In a walking toy, two free-running axles each join a left and a right crank so that they turn as one at up to 100 rpm. From the axle's middle, plywood walls with 2.3 mm holes lie between 30 and 32.5 mm on each side, and crank hubs from 33.5 to 43.5 mm; a child pushes the hubs on by hand, and their 2.05 mm bores narrow to 1.9 mm over the outer 1.6 mm and have a flat 0.5 mm off the axis over the outer 8.5 mm. Nothing may stand out beyond 43.5 mm, where a leg plate sweeps past, and either end may see 20.5 N at 45.75 mm when someone leans on the toy; 200,000 are needed a year.

A plain 2 mm rod, 87 mm long, fills the length between the cranks' outer faces exactly and leaves the leg plate free to pass. It has 0.3 mm of play in the walls and needs no collar, because the cranks trap it with 1 mm to spare at each side.

The ends do the real work. A flat 0.5 mm deep and 8.5 mm long on each, both facing the same way, lines the cranks up while they are still loose. Its shoulder then stops them flush with the rod's end. A 0.3 mm chamfer helps a child find the bore.

With 20.5 N on the end, the root of the flat sees 20.5 × 10.75 = 220 N·mm, or 462 MPa on its 0.477 mm³. Drawn C45 wire yields at about 565 MPa. The wire is straightened and cut to length, its ends are chamfered, and both flats are milled in one clamping so that they face the same way. Striking the flats in a heading machine would spread the metal sideways, and the ends would no longer enter the 2.05 mm bores.

The model, in build123d:

```python
"""Idler axle. Along x, with a flat on top of each end."""

from build123d import *

PLY = 2.5  # basswood model ply
INSIDE = 60  # between the walls
AXLE = 2
AXLE_FLAT, AXLE_FLAT_LENGTH = 0.5, 8.5  # clocks a crank 7 before it grips, and carries the torque
CRANK_HUB = 10
CRANK_GAP = 1
LEAD_IN = 0.3
CRANK_X = INSIDE / 2 + PLY + CRANK_GAP + CRANK_HUB  # outer face of the cranks
AXLE_LENGTH = 2 * CRANK_X
UP = (Align.CENTER, Align.CENTER, Align.MIN)

with BuildPart() as axle:
    Cylinder(AXLE / 2, AXLE_LENGTH, rotation=(0, 90, 0))
    chamfer(axle.edges().filter_by(GeomType.CIRCLE), LEAD_IN)
    with Locations(*[(way * AXLE_LENGTH / 2, 0, AXLE / 2 - AXLE_FLAT) for way in (1, -1)]):
        Box(2 * AXLE_FLAT_LENGTH, AXLE, AXLE, align=UP, mode=Mode.SUBTRACT)

result = axle.part
```
